When a robot's tool shaft rises too far, a urethane cushion on the shaft meets the guide above. This part backs the cushion and must not slip along the shaft.

Heights are from the shaft's lower tip.

- Shaft: 18 mm h7, plain here, hardened. Two dimples, 5.2 mm in diameter and 3 mm deep, face each other at 42 mm.
- Cushion: its lower face, 24 mm in diameter with an 18.2 mm bore, lies at 49 mm.
- A groove ends at 29.5 mm. Customers' tools clamp below it, so keep above.
- Upward thrust at the stop: 540 N.
- It is seen and touched, in dry indoor air.
- 600 a year.

A set screw's point would skate on the hardened shaft, so two M5 set screws enter the dimples and carry the thrust in shear. Each takes 270 N on 14 mm², about 19 MPa.

The collar is 24 mm outside, the same as the cushion's foot, so the cushion is backed over nearly its whole face. With a bore of 18.04 mm the wall is 3 mm. A 6 mm screw then ends flush: 3 mm in the wall and 3 mm in the shaft. Nothing is left to catch a hand or a hose.

It is 14 mm long, from 35 to 49 mm above the tip. That puts the screws at its middle and leaves 5.5 mm to the groove. C45 is turned and parted from bar, with 0.3 mm chamfers, and zinc plated. The two threaded holes are made in a jig so that they meet the dimples.

The model, in build123d:

```python
"""Stop collar. z is the shaft's axis and points up; the shaft's lower tip is at z = 233."""

import math
from build123d import *

LOW = (Align.CENTER, Align.CENTER, Align.MIN)


def polar(radius, degrees, centre=(0, 0)):
    return centre[0] + radius * math.cos(math.radians(degrees)), centre[1] + radius * math.sin(math.radians(degrees))


SHAFT_D = 18
COLLAR_D = 24
COLLAR_Z = (268, 282)
COLLAR_SCREW = 5


def outline(corners, plane=Plane.XY):
    """A face through corners (u, v), or (u, v, radius) where they are rounded."""
    if sum(a[0] * b[1] - a[1] * b[0] for a, b in zip(corners, [*corners[1:], corners[0]])) < 0:
        corners = corners[::-1]
    with BuildSketch(plane) as sketch:
        Polygon(*[corner[:2] for corner in corners], align=None)
        for u, v, *radius in corners:
            if radius and radius[0]:
                fillet(sketch.vertices().sort_by_distance((u, v, 0))[0], radius[0])
    return sketch.sketch


def section(corners):
    """Half the section of a round piece: (radius, height)."""
    return outline(corners, Plane.XZ)


def facing(point, way):
    """A place at a point, with z along the way that a screw comes from."""
    return Plane(point, z_dir=way).location


def radial(radius, degrees, z):
    return facing((*polar(radius, degrees), z), (*polar(1, degrees), 0))


def rod(diameter, z0, z1, mode=Mode.ADD):
    with Locations((0, 0, z0)):
        Cylinder(diameter / 2, z1 - z0, align=LOW, mode=mode)


def drilled(places, diameter, depth, proud=0.0):
    """proud: how far a curved or slanted face may stand above the place."""
    with Locations(*places):
        rod(diameter, -depth, proud, Mode.SUBTRACT)


COLLAR_SCREWS = [radial(COLLAR_D / 2, a, sum(COLLAR_Z) / 2) for a in (0, 180)]


def collar_section():
    c, bore, rim = 0.3, SHAFT_D / 2 + 0.02, COLLAR_D / 2
    bottom, top = COLLAR_Z
    return [(bore, bottom + c), (bore + c, bottom), (rim - c, bottom), (rim, bottom + c), (rim, top - c), (rim - c, top), (bore + c, top), (bore, top - c)]


with BuildPart() as collar:
    revolve(section(collar_section()), Axis.Z)
    drilled(COLLAR_SCREWS, COLLAR_SCREW, (COLLAR_D - SHAFT_D) / 2 + 1)

result = collar.part
```
